- Carries five screw terminals on a mains circuit board and keeps their wires apart, up to 400 V. Datum: centre of its foot on the board.
- Terminals: 9.5 mm pitch. Each is a 0.8 mm brass bridge lying on the block at 9.4 mm height. Its two legs, 7.2 mm wide, go down 4.4 mm either side of the screw, one of them to the board. Barbs 7.6 mm wide sit 2.6 to 3.4 mm below the bridge's seat.
- Under each bridge: an M3.5 nut, 6 mm across flats, 2.8 mm high, which must not turn. The screw reaches 5.1 mm below the seat.
- Above: 7.4 mm square washers and lugs up to 7 mm wide, which must not turn either.
- A plate joins the first two terminals. Its 2.6 mm slot passes any wall between them and ends 9.3 mm outward of the screws.
- Wires may pull outward with 40 N.
- The block is wave soldered with the board; then 3 mm of resin must reach the pads beneath it.
- 20,000 a year.

Solder heat, warm terminals and mains voltage point to flame-retardant PBT with 30% glass, moulded with a straight pull.

Six walls, 1.5 mm thick and 17.4 mm high, leave at least 8 mm between them. A 7.4 mm washer fits but can't turn. The walls are 16 mm long, so they end 8 mm from the screws, inside the plate's slot, and give the block a wide foot against the 40 N pull.

The deck is 4.15 mm thick: a hexagonal pocket 2.95 mm deep for the nut, and a 1.2 mm floor under it. The pocket is only 0.15 mm wider than the nut. A hole lets the screw run on into the hollow cell below.

The legs go through slots 7.3 mm long, so each barb bites 0.15 mm a side. Shallow recesses beside the slots clear the bridge's bends. Windows 4 x 2 mm in the foot let resin into every cell.

The model, in CadQuery:

```python
"""Barrier block."""

import math

import cadquery as cq

DRAFT = 0.5
BASE_WALL = 1.4  # wall at either end of a cell
SLOT_W, SLOT_PLAY = 1, 0.1  # moulded slots for stamped legs
WINDOW_W, WINDOW_H = 4, 2  # in the foot; resin flows in and covers the pads
POLES = 5
POLE_PITCH = 9.5
BARRIER_L, BARRIER_T, BARRIER_H = 16, 1.5, 17.4
BLOCK_W, DECK_H = 13, 9.4
NUT_AF, NUT_H, NUT_PLAY, NUT_FLOOR = 6, 2.8, 0.15, 1.2  # DIN 934, caged under each terminal
DECK_T = NUT_H + NUT_PLAY + NUT_FLOOR
TERMINAL_T = 0.8
TERMINAL_W = 7.2
TERMINAL_SPAN = 8.8
SCREW_M = 3.5


def windows(length, count, pitch):
    """A row of passages along x through the foot of a moulding."""
    return (
        cq.Workplane("XY")
        .rarray(1, pitch, 1, count)
        .rect(length + 1, WINDOW_W)
        .extrude(WINDOW_H, taper=5)
    )


BLOCK_WINDOWS = windows(BLOCK_W, POLES, POLE_PITCH)

block = (
    cq.Workplane("XY")
    .rarray(1, POLE_PITCH, 1, POLES + 1)
    .rect(BARRIER_L, BARRIER_T)
    .extrude(BARRIER_H, taper=DRAFT)
    .faces(">Z")
    .edges("|Y")
    .fillet(0.6)
)
block = block.union(
    cq.Workplane("XY").rect(BLOCK_W, POLES * POLE_PITCH).extrude(DECK_H, taper=DRAFT)
)

# a cell under each pole
cell = (
    cq.Sketch()
    .rect(BLOCK_W - 2 * BASE_WALL, POLE_PITCH - BARRIER_T)
    .vertices()
    .fillet(0.5)
)
cells = (
    cq.Workplane("XY")
    .rarray(1, POLE_PITCH, 1, POLES)
    .placeSketch(cell)
    .extrude(DECK_H - DECK_T, taper=DRAFT)
)
block = block.cut(cells).cut(BLOCK_WINDOWS)

# the nuts' pockets, with corners towards the barriers
pockets = (
    cq.Workplane(cq.Plane(origin=(0, 0, DECK_H), xDir=(0, 1, 0), normal=(0, 0, 1)))
    .rarray(POLE_PITCH, 1, POLES, 1)
    .polygon(6, (NUT_AF + NUT_PLAY) / math.cos(math.radians(30)))
    .extrude(-NUT_H - NUT_PLAY)
)
block = block.cut(pockets)

# for screw, legs and bends
block = (
    block.copyWorkplane(cq.Workplane("XY", origin=(0, 0, DECK_H)))
    .rarray(1, POLE_PITCH, 1, POLES)
    .circle(SCREW_M / 2 + 0.25)
    .cutBlind(-DECK_T)
    .rarray(TERMINAL_SPAN, POLE_PITCH, 2, POLES)
    .rect(SLOT_W, TERMINAL_W + SLOT_PLAY)
    .cutBlind(-DECK_T)
    .rarray(TERMINAL_SPAN - 2 * SLOT_W, POLE_PITCH, 2, POLES)
    .rect(SLOT_W, TERMINAL_W + SLOT_PLAY)
    .cutBlind(-TERMINAL_T)
)

result = block
```
